In a hoist motor with a built-in slip clutch, the rotor's laminated core sits on a steel sleeve ground to 24.04 mm, and this part closes the core's outer end and gives the clutch a face to rub on. From the core's end face, a friction lining of 21 to 33 mm diameter bears at 5 mm with 200 N and passes about 0.95 N m; the sleeve ends at 5 mm too, and its end face bears the lining's inner edge; the cast aluminium ring of the rotor's cage surrounds the place with a bore of 37 mm. It turns at up to 3,400 rpm when a load drives the motor on the way down, slips only on overload, and is needed 2,000 times a year.

The lining needs a hard, flat face, which neither the laminations nor the soft aluminium cage can give. A separate ring also lets the core be pressed onto the sleeve before its end is closed.

I make the ring in C45, 5 mm long, so that it fills the space between core and lining and ends flush with the sleeve, which bears the lining inside the ring's bore. Its outside is 36 mm. That supports the lining right out to 33 mm, even after a 0.5 mm chamfer, and leaves 0.5 mm all round inside the cage.

It is turned from tube, and its bore is ground to 24 mm, 0.04 mm under the sleeve. The press fit carries the clutch's torque and holds the core in place without a key or thread, for which 5 mm would leave little room. A 0.3 mm chamfer in the bore starts it on the sleeve.

The part in OpenSCAD (millimetres):

```openscad
// Rotor ring.

$fn = 96;

ROTOR_BORE = 24;
CLUTCH_D = 36;
SLEEVE_RIM = 5;

outside = CLUTCH_D;
bore = ROTOR_BORE;
length = SLEEVE_RIM;
edge = 0.5;
mouth = 0.3;

// Revolves a profile of (diameter, z) about z.
module turn(profile) {
    rotate_extrude()
        polygon([for (p = profile) [p[0] / 2, p[1]]]);
}

// A ring with both ends chamfered, outside by edge and in the bore by mouth.
turn([
    [bore, mouth],
    [bore + 2 * mouth, 0],
    [outside - 2 * edge, 0],
    [outside, edge],
    [outside, length - edge],
    [outside - 2 * edge, length],
    [bore + 2 * mouth, length],
    [bore, length - mouth]
]);
```
